- Locates a track frame on the end of a cross bar, and takes the shear so that the clamping screw doesn't have to.
- 48 a year.
- Datum: the joint face. Frame and bar, both aluminium, each have a 40 mm reamed seat, 12 mm deep.
- An M30 screw runs through the middle.
- Up to 19 kN acts along the joint face, in the worst case all at one dowel.
- The frame, with its wheels, is lifted on by hand tackle and must come off again after years in mud and water.

A hollow pin round the screw uses the place that is already there. Turned from steel tube, it is 39.96 mm outside, a slip fit that still pulls apart, and 31 mm inside, clear of the M30.

That ring has 499 mm² of section, so 19 kN shears it with 38 MPa. The softer aluminium decides more: over about 10 mm of full contact in each seat it sees 19,000 / (40 × 10) = 48 MPa. S355 is therefore ample, and hardening would gain nothing.

The two seats are 24 mm deep together. I make the dowel 23 mm long, so that it never holds the joint faces apart. Both outer ends have 1.5 mm chamfers, which help to find the seat while a heavy frame hangs in front of it. Zinc plating only delays rust, and years of wet mud can use it up. So dowel and seats get a thin coat of waterproof grease at each fitting, to keep corrosion from locking them together. The M30 thread behind the bar's seat stays clean of it, because the screw is set with thread lock.

CAD program (CadQuery, mm):

```python
"""Frame dowel. z runs outward from its end in the bar; the joint face is at z = 11.5."""

import cadquery as cq

PLAY = 0.04  # of a slip fit, off the shaft
FRAME_DOWEL = (31, 40, 23)

bore, seat, length = FRAME_DOWEL[0] / 2, (FRAME_DOWEL[1] - PLAY) / 2, FRAME_DOWEL[2]
sleeve = (
    cq.Workplane("XY")
    .circle(seat)
    .extrude(length)
    .edges("%CIRCLE")
    .chamfer(1.5)
    .faces(">Z")
    .workplane(origin=(0, 0, length))
    .hole(2 * bore)
)

result = sleeve
```
